The glass oven door has an upright at each side that joins its two panes and houses the hinge. This one is for the left. Datum: the door's pivot axis and centre plane, door shut.

The outer pane's inner face is 9 mm in front of the pivot. The inner pane, 389 mm wide, 420 mm high and 4 mm thick, is centred, with its bottom 9 mm below the pivot. Its oven side must lie 17.5 mm behind the pivot to meet the seal, which reaches 194 mm from the centre. The oven's frame is 24 mm behind the pivot.

The hinge's channel is 23 mm wide, centred 211 mm from the middle, and fills the depth from 7.5 mm in front to 17.2 mm behind. Its arm and link swing out toward the oven, within 7 mm of that centre and up to 60 mm above the pivot. A cap closes the top.

A dish on the open door puts 75 N on this side of the inner pane. It gets hot and greasy. 40,000 a year.

One folded section can hold both panes and wrap the hinge, so the pillar is stamped and folded from 0.76 mm DC01 steel, 422 mm long, and enamelled black against heat and grease.

A 19 mm front flange gives the outer pane a wide strip for its silicone bond. The section then runs back round the channel and steps down to a 12 mm ledge under the inner pane. With the door open, a dish presses the glass onto this ledge, so the bond isn't pulled. The pane lies 0.5 mm below the pillar's face, which protects its edge, and the pillar starts 196 mm from the centre, just outside the seal.

A window 17 mm wide, from the bottom to 64 mm above the pivot, lets arm and link swing out. One 4.8 mm hole, 128 mm above the pivot, takes the screw that fixes the hinge channel. Near the top of the outer side a collared pilot hole holds the cap's screw.

The part in CadQuery (millimetres):

```python
"""Left pillar."""

import cadquery as cq

ENAMELLED = 0.76
PILOT = 3.3
PILOT_COLLAR = 0.9
CLEAR = 4.8
HINGE_X = 211
DOOR_OUT, DOOR_IN, LEDGE_Y = -9, 18, 13.5
PILLAR_X = (196, 227)
PILLAR_Z = (-10, 412)
CAP_TOP = 414
GUIDE = (3.5, 128)


def fold_pillar(t):
    """Section of the folded sheet, with bends of radius t on the inside."""
    inner, outer = PILLAR_X
    r = 2 * t
    return (
        cq.Workplane("XY", origin=(0, 0, PILLAR_Z[0]))
        .moveTo(inner + 12, DOOR_OUT)
        .lineTo(outer - r, DOOR_OUT)
        .tangentArcPoint((r, r))
        .lineTo(outer, DOOR_IN - r)
        .tangentArcPoint((-r, r))
        .lineTo(inner + r, DOOR_IN)
        .tangentArcPoint((-r, -r))
        .lineTo(inner, LEDGE_Y + t)
        .tangentArcPoint((-t, -t))
        .lineTo(inner - 12, LEDGE_Y)
        .lineTo(inner - 12, LEDGE_Y - t)
        .lineTo(inner - t, LEDGE_Y - t)
        .tangentArcPoint((r, r))
        .lineTo(inner + t, DOOR_IN - r)
        .tangentArcPoint((t, t))
        .lineTo(outer - r, DOOR_IN - t)
        .tangentArcPoint((t, -t))
        .lineTo(outer - t, DOOR_OUT + r)
        .tangentArcPoint((-t, -t))
        .lineTo(inner + 12, DOOR_OUT + t)
        .close()
    )


def make_right_pillar():
    outer = PILLAR_X[1]
    pillar = fold_pillar(ENAMELLED).extrude(PILLAR_Z[1] - PILLAR_Z[0])

    # the hinge's arm and link pass here
    opening = cq.Sketch().rect(17, 128).vertices().fillet(3)
    passage = (
        cq.Workplane("XZ", origin=(HINGE_X, DOOR_IN, 0))
        .placeSketch(opening)
        .extrude(2)
    )
    hinge_screw = (
        cq.Workplane("XZ", origin=(HINGE_X, DOOR_IN, GUIDE[1]))
        .circle(CLEAR / 2)
        .extrude(3.5)
    )

    # Pilot hole in thin sheet, drawn into a collar away from the screw's head
    pilot = (
        cq.Workplane("YZ", origin=(outer, 4, CAP_TOP - 10))
        .circle(PILOT / 2)
        .extrude(-2 * ENAMELLED)
    )
    collar = (
        cq.Workplane("YZ", origin=(outer - ENAMELLED, 4, CAP_TOP - 10))
        .circle((PILOT + ENAMELLED) / 2)
        .circle(PILOT / 2)
        .extrude(-PILOT_COLLAR)
    )
    return pillar.cut(passage).cut(hinge_screw).cut(pilot).union(collar, clean=False)


result = make_right_pillar().mirror("YZ")
```
